For the transformer of a 50 kHz converter we need a coil former that carries three windings and the core, and stands on the circuit board. 20,000 a year.

The coil's axis is x, 15.5 mm above the board; the datum is its middle.
- Core: centre leg 12.5 across. The window round it is at least 29.3 across and 28.4 long. Outside the window the core is 39.1 wide, with its underside 6.25 below the axis; it reaches x ±19.8.
- Windings with tape: 25.6 long, 6.7 deep.
- Twelve ends, up to 2.8 thick in their sleeves, leave below the core to 1 mm square pins, 9 long. Eight pins stand at x −17.8, 5.08 apart about y 0. Four stand at x 17.8, y ±2.54 and ±12.7.

Parts run at about 100 °C, and the pins are soldered.

Heat from soldering and thin walls call for glass-filled PBT, V0, injection moulded. The tube has a 13 mm bore for the 12.5 leg and is 15.2 outside, so the windings end at 28.6, inside cheeks of 28.9 that clear the core's window. Cheeks 1.3 thick leave 25.6 between them and measure 28.2 over both.

Under each cheek a rail, 41 x 6.5 x 2.2, holds the pins. Its bores are 1.3 mm, so the corners of a 1 mm square pin, 1.41 across, cut in and grip.

A window 33 mm wide in each cheek lets the ends run straight down to their pins. Three teeth, 1.5 wide at 5.08 pitch, tie rail to cheek and leave slots of 3.5 mm or more for the 2.8 mm sleeves. A gusset behind each tooth supports the core's underside and stops short of the pins, to leave room for the soldering iron. Low fences on the rails part neighbouring nets.

CAD program (FreeCAD, mm):

```python
"""Bobbin."""

import FreeCAD as App
import Part
from FreeCAD import Vector
from math import radians, tan

GAP = 0.2
CORE_LEG = 12.5
BORE_D, TUBE_D, CHEEK_D, CHEEK_T, BOBBIN_L, AXIS_H = 13, 15.2, 28.9, 1.3, 28.2, 15.5
APRON_W, RAIL_W, RAIL_L, RAIL_T = 39, 41, 6.5, 2.2
COIL_PIN_BORE = 1.3
COIL_PIN_X = 17.8
COIL_PITCH = 5.08
CHEEK_X = (BOBBIN_L - CHEEK_T) / 2
COIL_PINS = [(-COIL_PIN_X, (k - 3.5) * COIL_PITCH) for k in range(8)] + [(COIL_PIN_X, k * COIL_PITCH) for k in (-2.5, -0.5, 0.5, 2.5)]
EXIT_FAN, EXIT_W, EXIT_DOWN, EXIT_R = 58, 33, 8.3, 1  # the window in each cheek
TOOTH_W, GUSSET_L, FENCE_H = 1.5, 2.5, 1.4
O, X, Y = Vector(0, 0, 0), Vector(1, 0, 0), Vector(0, 1, 0)


def lean(height, angle):
    return height * tan(radians(angle))


def panel(y0, y1, z0, z1):
    """A rectangle by its sides, extruded along the coil."""
    return Part.makeBox(BOBBIN_L, y1 - y0, z1 - z0, Vector(0, y0, z0))


def drafted(y0, y1, z0, z1, length):
    """A rectangle by its sides, extruded along +x with a draft of half a degree."""
    d = lean(length, 0.5)
    block = Part.makeWedge(z0, 0, y0, y0 + d, z0 + d, z1, length, y1, y1 - d, z1 - d)
    # the wedge narrows along its y: turn y to x, z to y and x to z
    block.Placement = App.Placement(O, App.Rotation(Vector(1, 1, 1), 240))
    return block


def bobbin_bore(side):
    """One end of the bore for the ETD 39 leg."""
    return Part.makeCone(BORE_D / 2, BORE_D / 2 + lean(45, 0.5), 45, O, Vector(side, 0, 0))


def bobbin_pin_holes():
    return [Part.makeCylinder(COIL_PIN_BORE / 2, RAIL_T + 0.1, Vector(x, y, -AXIS_H)) for x, y in COIL_PINS]


def lead_exit():
    """The window through which the windings' ends leave, seen along the coil."""
    right = [(EXIT_W / 2, -AXIS_H), (EXIT_W / 2, -EXIT_DOWN), (lean(EXIT_DOWN, EXIT_FAN), -EXIT_DOWN)]
    outline = right + [(0, 0)] + [(-y, z) for y, z in reversed(right)]
    points = [Vector(0, y, z) for y, z in outline]
    window = Part.Face(Part.makePolygon(points + points[:1])).extrude(Vector(BOBBIN_L, 0, 0))
    corners = [
        e for e in window.Edges
        if abs(e.CenterOfMass.x - BOBBIN_L / 2) < 0.001 and abs(e.CenterOfMass.z + EXIT_DOWN) < 0.001
    ]
    return window.makeFillet(EXIT_R, corners)


half = drafted(-RAIL_W / 2, RAIL_W / 2, -CHEEK_T / 2, CHEEK_T / 2, AXIS_H)
cheek = half.rotated(O, Y, -90).fuse(half.rotated(O, Y, 90))
cheek.translate(Vector(CHEEK_X, 0, 0))

# the core's outer legs lie on the cheek's apron; three teeth part its window into slots for the ends
teeth = [
    panel(y - TOOTH_W / 2, y + TOOTH_W / 2, -AXIS_H, 0)
    for y in (-COIL_PITCH, 0, COIL_PITCH)
]
outline = Part.makeCylinder(CHEEK_D / 2, BOBBIN_L, O, X)
outline = outline.fuse(panel(-APRON_W / 2, APRON_W / 2, -AXIS_H, -CORE_LEG / 2))
outline = outline.cut(lead_exit())
outline = outline.multiFuse([Part.makeCylinder(TUBE_D / 2 + GAP, BOBBIN_L, O, X)] + teeth).removeSplitter()
cheek = cheek.common(outline)

tube = Part.makeCylinder(TUBE_D / 2, 2 * CHEEK_X, Vector(-CHEEK_X, 0, 0), X)

# a rail for the pins, with two low fences that part the nets
rail = drafted(-RAIL_W / 2, RAIL_W / 2, -AXIS_H, RAIL_T - AXIS_H, RAIL_L)
fences = [
    drafted(y - CHEEK_T / 2, y + CHEEK_T / 2, -AXIS_H, RAIL_T + FENCE_H - AXIS_H, RAIL_L)
    for y in (-2 * COIL_PITCH, 2 * COIL_PITCH)
]

# a gusset behind each tooth carries the core, and ends short of the pins to leave the iron room
gussets = [
    drafted(y - CHEEK_T / 2, y + CHEEK_T / 2, RAIL_T / 2 - AXIS_H, -CORE_LEG / 2, GUSSET_L)
    for y in (-COIL_PITCH, 0, COIL_PITCH)
]

rail = rail.multiFuse(fences + gussets).removeSplitter()
rail.translate(Vector(CHEEK_X, 0, 0))

end = cheek.fuse(rail).removeSplitter()
bobbin = tube.multiFuse([end, end.mirror(O, X)]).removeSplitter()
result = bobbin.cut([bobbin_bore(-1), bobbin_bore(1)] + bobbin_pin_holes())
Part.show(result)
```
